What it does: separates the DOT 4 fluid in a clutch master cylinder's reservoir from the air, follows the level as it falls, and seals the lid.

What it meets, from the middle of the reservoir's top face:
- reservoir opening 57 x 29 mm with 8.5 mm corners, 20 mm deep; outside 79 x 35 mm;
- lid 79.6 x 35.6 mm with 2.8 mm corners, flat round a vented hollow;
- two spacers, 7 mm across and 3 mm high, at 34.25 mm either side. They set the gap between lid and reservoir.

Conditions: air pressure on both sides, rain and washing outside, years of contact with brake fluid.

Quantity: 400 a year.

EPDM stands up to DOT 4, and one compression moulding can be both gasket and membrane.

The rim has the lid's outline and is 3.7 mm thick when free. The spacers stop the lid at 3 mm, so the rubber is squeezed by 0.7 mm, or 19%, however hard the screws are tightened. Two 7 mm holes let the spacers through.

The middle is a 1 mm skin. A flat skin would have to stretch to follow the fluid, so a fold runs round it: a channel 4.4 mm wide that hangs 6 mm into the reservoir. As the level drops the fold unrolls and the middle sinks. The fold stands 0.5 mm off the reservoir's walls so that it can move freely. Its walls are 1 mm like the skin, which suits moulding, and its bottom is rounded so that it flexes without a sharp crease.

The model, in CadQuery:

```python
"""Diaphragm. Drawn free: the lid squeezes its rim. The fold lets the middle sink with the fluid."""

import cadquery as cq

TANK_L = 79
TANK_W = 35
EDGE_R = 2.5
WELL_L = 57
WELL_W = 29
WELL_R = 8.5
LID_PROUD = 0.3
LID_SCREW_X = 34.25
RIM_T, RIM_SQUEEZE = 3, 0.7
SPACER_D = 7
SKIN, FOLD_W, FOLD_DEPTH, FOLD_GAP = 1, 4.4, 6, 0.5


def lid_plan(height):
    return (
        cq.Workplane("XY")
        .rect(TANK_L + 2 * LID_PROUD, TANK_W + 2 * LID_PROUD)
        .extrude(height)
        .edges("|Z")
        .fillet(EDGE_R + LID_PROUD)
    )


thick = RIM_T + RIM_SQUEEZE


def inset(by, z, height):
    return (
        cq.Workplane("XY", origin=(0, 0, z))
        .rect(WELL_L - 2 * (FOLD_GAP + by), WELL_W - 2 * (FOLD_GAP + by))
        .extrude(height)
        .edges("|Z")
        .fillet(WELL_R - FOLD_GAP - by)
    )


rim = lid_plan(thick).cut(
    cq.Workplane("XY")
    .rarray(2 * LID_SCREW_X, 1, 2, 1)
    .circle(SPACER_D / 2)
    .extrude(thick)
)

fold = (
    inset(0, 0, -FOLD_DEPTH)
    .cut(inset(FOLD_W, 0, -FOLD_DEPTH))
    .faces("<Z")
    .edges()
    .fillet(FOLD_W / 2 - 0.2)
)

pocket = inset(SKIN, thick, SKIN - thick)

groove = (
    inset(SKIN, SKIN, -FOLD_DEPTH)
    .cut(inset(FOLD_W - SKIN, SKIN, -FOLD_DEPTH))
    .faces("<Z")
    .edges()
    .fillet(FOLD_W / 2 - SKIN - 0.2)
)

result = rim.union(fold).cut(pocket).cut(groove)
```
